Fingers and grass must be kept out of the lower part of a chain drive on a walk-beside rover. Measure from the axle's centre at the wheel's mid-plane, x outboard.

The chain runs to 63 mm radius around the axle, then up to a motor. The shaft's end screw reaches x = 133. A flat fork plate at x = 60 stands behind the chain. It is 102 wide each way at axle height and narrows to 76 at 72 below. It offers M5 threads 89 fore and aft, at 15 and 100 up. Three slots run up from its lower edge: the axle's, 30 wide and 44 at its mouth, and one 11 wide at 45 fore and aft for the bearing's bolts. The bearing's flange, 11 thick on the plate's outer face, covers them only down to 33 below the axle at the middle and 13 at the outer slots.

A frame rail runs past at x = 175, with its underside 75 above the axle. The cover must come off under that rail with the wheels on the ground, which is 175 below the axle. A separate cover continues from 121 up. The load is no more than a knock from a boot. Ten a year, for wet fields.

The cover is a box with three walls and a floor, open at the top and, above a lip, at the back. With only a boot to resist, 1.5 mm 5052 sheet is enough, laser-cut, folded, tumbled to dull the edges and powder coated.

The side walls stand 72 mm fore and aft and the floor 72 mm below the axle. That leaves over 7 mm around the chain. The outer face at x = 140 clears the shaft's end screw by 5 mm.

The rail sets the height. The top edge ends at 119, so the cover has to drop 44 mm before it can slide out. There are 103 mm between its floor and the ground, so that works without lifting the rover.

Two feet lie on the fork plate and take the four screws. They start at axle height, because the plate narrows below it. The walls and floor stop just short of each other at the corners, so their bends don't collide.

A plain floor doesn't keep fingers or grass out: the fork plate's slots stay open behind it, and through the 44 mm mouth of the middle one a finger from below reaches the chain. So the floor's back edge turns up against the plate, across its full width. This lip is 35 mm high at the middle and 58 mm beyond the outer slots. Its top follows the bearing's flange 3 to 4 mm below it, which is too narrow for a finger. Once the cover has dropped its 44 mm, the lip slides out under the chain with 10 mm to spare. Water still drains through the 2 mm gaps along the floor's two sides.

The part in CadQuery (millimetres):

```python
"""Lower guard."""

import cadquery as cq

SIDES = (-1, 1)  # left, right
SKIN = 1.5  # sheet
PLATE = 5
CLEAR = {3: 3.4, 4: 4.5, 5: 5.5, 6: 6.6, 8: 9, 10: 11}  # ISO 273, medium
CHEEK_X = 60  # outer face
CHEEK_BOTTOM = -72
GUARD_X = 140
GUARD_HALF = 72
GUARD_FOOT = 26
GUARD_SPLIT = 120  # the lower guard drops out under the side rail, the upper one lifts out over it
GUARD_FOOT_Z = (0, GUARD_SPLIT - 1)
GUARD_SCREW_Z = (15, 100)
LIP_TOP = -14  # the lower guard's lip closes the fork plate's slots below the bearing
LIP_NOTCH = [(-51, -13), (0, -37), (51, -13)]  # y and z, 3 to 4 below the bearing's flange

GUARD_SCREWS = [(s * (GUARD_HALF + GUARD_FOOT - 9), z) for s in SIDES for z in GUARD_SCREW_Z]


def folded(plane, points, t, start, end):
    """Folded sheet. One face runs through the points, and the sheet lies on their left, as do all its bends."""
    line = [cq.Vector(*p) for p in points]
    lefts = [cq.Vector(0, 0, 1).cross((b - a).normalized()) for a, b in zip(line, line[1:])]
    shifts = [lefts[0], *((a + b) * (1 / (1 + a.dot(b))) for a, b in zip(lefts, lefts[1:])), lefts[-1]]
    other = [p + shift * t for p, shift in zip(line, shifts)]
    section = cq.Workplane(plane).workplane(offset=start)
    sheet = section.polyline([*line, *reversed(other)]).close().extrude(end - start)
    for outside, inside in zip(line[1:-1], other[1:-1]):
        for corner, radius in ((inside, t), (outside, 2 * t)):
            middle = section.plane.toWorldCoords((corner.x, corner.y, (end - start) / 2))
            sheet = sheet.edges(cq.selectors.NearestToPointSelector(middle.toTuple())).fillet(radius)
    return sheet


gap = 2 * SKIN + 0.5
edge = CHEEK_X + gap  # where the walls end beside the feet
seam, far = GUARD_FOOT_Z[1], CHEEK_BOTTOM

walls = [(edge, -GUARD_HALF), (GUARD_X, -GUARD_HALF), (GUARD_X, GUARD_HALF), (edge, GUARD_HALF)]
end = [(CHEEK_X, LIP_TOP), (CHEEK_X, far), (GUARD_X, far), (GUARD_X, seam)]
guard = folded("XY", walls, SKIN, far + gap, seam).union(
    folded("XZ", end, SKIN, gap - GUARD_HALF, GUARD_HALF - gap)
)

cheek = cq.Workplane("YZ", origin=(CHEEK_X, 0, 0))
guard = guard.cut(cheek.polyline(LIP_NOTCH).close().extrude(PLATE, both=True))

for s in SIDES:
    foot = [
        (CHEEK_X, s * (GUARD_HALF + GUARD_FOOT)),
        (CHEEK_X, s * (GUARD_HALF - SKIN)),
        (edge, s * (GUARD_HALF - SKIN)),
    ]
    guard = guard.union(folded("XY", foot[::s], SKIN, *GUARD_FOOT_Z))

screws = (
    cq.Workplane("YZ", origin=(CHEEK_X, 0, 0))
    .pushPoints(GUARD_SCREWS)
    .circle(CLEAR[5] / 2)
    .extrude(PLATE, both=True)
)
guard = guard.cut(screws)

result = guard
```
